An orange trim frames the lens and the light sensor on the black face of a toy's camera head. The datum is the lens axis at the front of the face plate, with y up and z forward. The plate is 1.5 mm thick. The lens has a 14 mm focus ring, which ends 0.3 mm behind z = 0 and should be hidden; its glass opening is 9.2 mm across. The sensor's clear dome, 5 mm across, stands at (7.5, 14.5) and reaches z = 3.1; it needs protection from knocks. The plate has 2.15 mm holes 11 mm from the axis, at -30, 130 and 230 degrees, with pockets behind them 3.8 mm wide and 1.8 deep. The hood's rim is at z = 6.5, and nothing may stand past it. Children must not be able to pick the trim off. 30,000 a year are wanted.

Two rings that run into each other make one piece. The large one is 27.5 mm outside with a 13.2 mm bore, which covers the edge of the 14 mm focus ring and leaves the glass free. By itself that bore would not hide the ring: a band of its face 2 mm wide would show between the bore and the glass opening. A lip 1 mm thick at the bore's back covers that band; it is 9.2 mm across at z = 0, as wide as the glass opening, and flared to 12 mm at its front. The small one is 15 mm outside with a 7 mm bore round the dome. It is 4.3 mm high, so a flat knock meets the ring 1.2 mm before the dome, and it still lies behind the hood's rim.

Orange ABS, injection moulded, needs no paint. The half-elliptic section opens away from the lens and draws easily. Solid rings would sink, so both are cored from behind, and the large ring stays full round its pegs.

Three 2 mm pegs go through the plate and are heat staked to heads 3.2 mm wide and 0.8 high, which fit the pockets. That leaves no edge to unclip and no screw to see. Where the rings overlap, the large one is cut away so that the dome's bore stays open.

The model, in CadQuery:

```python
"""Bezel. As moulded, its pegs are straight; they are staked behind the face plate.

The front of the face plate, z = 0 in the brief, is at Z = 35 here; X and Y are the same.
"""

import math
import cadquery as cq

RIB_DRAFT = 0.7
FACE_Z = 33.5
FACE_T = 1.5
BEZEL_RINGS = ((27.5, 13.2, 4), (15, 7, 4.3))  # outside, bore, height
BEZEL_LIP = (9.2, 12, 1)  # in the large ring's bore: across at its back and at its front, thick
SENSOR_AT = (7.5, 14.5)
PEG_R, PEG_ANGLES, PEG_D, PEG_HEAD = 11, (-30, 130, 230), 2, (3.2, 0.8)


def tan(degrees):
    return math.tan(math.radians(degrees))


def polar(radius, degrees):
    return radius * math.cos(math.radians(degrees)), radius * math.sin(math.radians(degrees))


def turned(*profile, at=(0, 0)):
    """A body of revolution about Z through the points (r, z)."""
    return (
        cq.Workplane("XZ")
        .polyline(profile)
        .close()
        .revolve(360, (0, 0), (0, 1))
        .translate((*at, 0))
    )


def rod(x, y, z0, z1, d):
    return cq.Workplane("XY", origin=(x, y, min(z0, z1))).circle(d / 2).extrude(abs(z1 - z0))


def post(x, y, root, tip, d, draft=RIB_DRAFT):
    """A boss, or the steel that makes a well: d across at its tip and wider at its root."""
    return turned((0, root), (d / 2 + abs(tip - root) * tan(draft), root), (d / 2, tip), (0, tip), at=(x, y))


def peg_places():
    return [polar(PEG_R, angle) for angle in PEG_ANGLES]


def bead(outside, bore, high, at, z):
    """A ring of half-elliptic section that lies on z."""
    middle, half = (outside + bore) / 4, (outside - bore) / 4
    section = (
        cq.Sketch()
        .push([(middle, z)])
        .ellipse(half, high)
        .reset()
        .push([(middle, z - high)])
        .rect(2 * outside, 2 * high, mode="s")
        .reset()
    )
    return (
        cq.Workplane("XZ")
        .placeSketch(section)
        .revolve(360, (0, 0), (0, 1))
        .translate((*at, 0))
    )


staked = True

back, (large, small), (head_d, head_high) = FACE_Z + FACE_T, BEZEL_RINGS, PEG_HEAD


def coring(outside, bore, high, wall, centre):
    return turned(
        (bore / 2 + wall, back),
        (bore / 2 + wall + 0.3, back + high - 2),
        (outside / 2 - wall - 0.3, back + high - 2),
        (outside / 2 - wall, back),
        at=centre,
    )


bezel = (
    bead(*large, (0, 0), back)
    .cut(post(*SENSOR_AT, back + 6, back, small[1] + 1.6))
    .union(bead(*small, SENSOR_AT, back))
)

# Both rings are cored from behind; the large one stays full under its pegs
large_core = coring(*large, 1.7, (0, 0)).cut(post(*SENSOR_AT, back + 5, back, small[0] - 0.6))
for x, y in peg_places():
    large_core = large_core.cut(post(x, y, back + 5, back, 4.2))
bezel = bezel.cut(large_core).cut(coring(*small, 1.3, SENSOR_AT))

# The lip hides the lens's focus ring down to the glass opening; its root lies inside the large ring's wall
(lip_back, lip_front, lip_t), lip_root = BEZEL_LIP, large[1] / 2 + 0.5
bezel = bezel.union(
    turned((lip_back / 2, back), (lip_front / 2, back + lip_t), (lip_root, back + lip_t), (lip_root, back))
)

for x, y in peg_places():
    bezel = bezel.union(rod(x, y, FACE_Z - (0 if staked else head_high * (head_d / PEG_D) ** 2), back, PEG_D))
    if staked:
        bezel = bezel.union(rod(x, y, FACE_Z - head_high, FACE_Z, head_d))

result = bezel
```
